A small brushed motor drives one side of a toy rover through this first gear, which must stay on the shaft without slipping through constant reversals at up to 13,000 rpm and 0.0045 N m. Taking the motor's front face as zero, its 2 mm steel shaft ends at 10.5 mm and has a flat, leaving 1.5 mm across, over the last 5 mm; the mating acetal wheel lies from 7.0 to 10.5 mm, 10.75 mm off the axis, with 33 teeth of module 0.5, 20° pressure angle and a profile shift of −0.3. The gearbox is greased and closed, with a wall up to 2 mm and a fixed stop at 11.3 mm, and 60,000 pieces a year are required.

The centre distance settles the tooth count: 2 × 10.75 / 0.5 = 43, less 33, leaves 10. So few teeth are undercut at the root, so the profile is shifted by +0.3, which the wheel's −0.3 balances.

Tooth load is only 0.0045 / 0.0025 = 1.8 N, so plastic is strong enough. Nylon runs quietly against acetal, and moulding gives the flatted bore at no extra step.

The bore copies the shaft's section, 0.06 mm tighter, over the full 5 mm. The flat carries the torque and the press only keeps the gear in place. A round press fit in plastic would relax and slip. About 1 mm of nylon remains between bore and tooth roots.

The gear is pressed on until it meets the end of the flat, which sets its position without a gauge. It then ends flush with the shaft and covers the wheel's whole face. A 0.3 mm chamfer on the entry end starts it straight.

The part in CadQuery (millimetres):

```python
"""Motor pinion. The shaft's flat drives it over its whole length, and it is pressed home to the flat's end.
z = 0 is its entry end, 5.5 in front of the motor's face; z points to the shaft's tip."""

import math
import cadquery as cq

LEAD_IN = 0.3  # chamfer at the bore's entry end
MODULE, TOOTH_PLAY, SHIFT = 0.5, 0.05, 0.3
PINION = 10
PINION_L = 5
PINION_TIGHT = 0.06
MOTOR_SHAFT = 2
MOTOR_SHAFT_FLAT = 1.5


def polar(start, reach, angle):
    return start[0] + reach * math.cos(math.radians(angle)), start[1] + reach * math.sin(math.radians(angle))


def root_radius(teeth, shift=0, module=MODULE):
    return module * (teeth / 2 - 1.25 + shift)


def toothed(teeth, shift=0, module=MODULE):
    """An involute outline of 20 degrees, a tooth on +x."""
    pressure = math.radians(20)
    base, root, tip = module * teeth / 2 * math.cos(pressure), root_radius(teeth, shift, module), module * (teeth / 2 + 1 + shift - 0.06 * (shift > 0))
    involute = lambda a: math.tan(a) - a
    half = lambda r: math.degrees((math.pi / 2 + 2 * shift * math.tan(pressure) - TOOTH_PLAY / MODULE) / teeth + involute(pressure) - involute(math.acos(min(base / r, 1))))
    low = max(base, root + 0.05)
    middle = (low + tip) / 2
    at = lambda r, side, step=0: polar((0, 0), r, step * 360 / teeth + side * half(r))
    gear = cq.Workplane("XY").moveTo(*at(root, -1))
    for k in range(teeth):
        gear = (
            gear.lineTo(*at(low, -1, k))
            .threePointArc(at(middle, -1, k), at(tip, -1, k))
            .lineTo(*at(tip, 1, k))
            .threePointArc(at(middle, 1, k), at(low, 1, k))
            .lineTo(*at(root, 1, k))
            .lineTo(*at(root, -1, k + 1))
        )
    return gear.close()


def shaft_outline(tight=0):
    """The flatted end of a drive motor's shaft."""
    radius = (MOTOR_SHAFT - tight) / 2
    flat = MOTOR_SHAFT_FLAT - MOTOR_SHAFT / 2 - tight / 2
    y = math.sqrt(radius**2 - flat**2)
    return cq.Workplane("XY").moveTo(flat, y).threePointArc((-radius, 0), (flat, -y)).close()


result = (
    toothed(PINION, SHIFT)
    .extrude(PINION_L)
    .cut(shaft_outline(PINION_TIGHT).extrude(PINION_L))
    .edges(cq.selectors.BoxSelector((-1.2, -1.2, -0.1), (1.2, 1.2, 0.1), boundingbox=True))
    .chamfer(LEAD_IN)
)
```
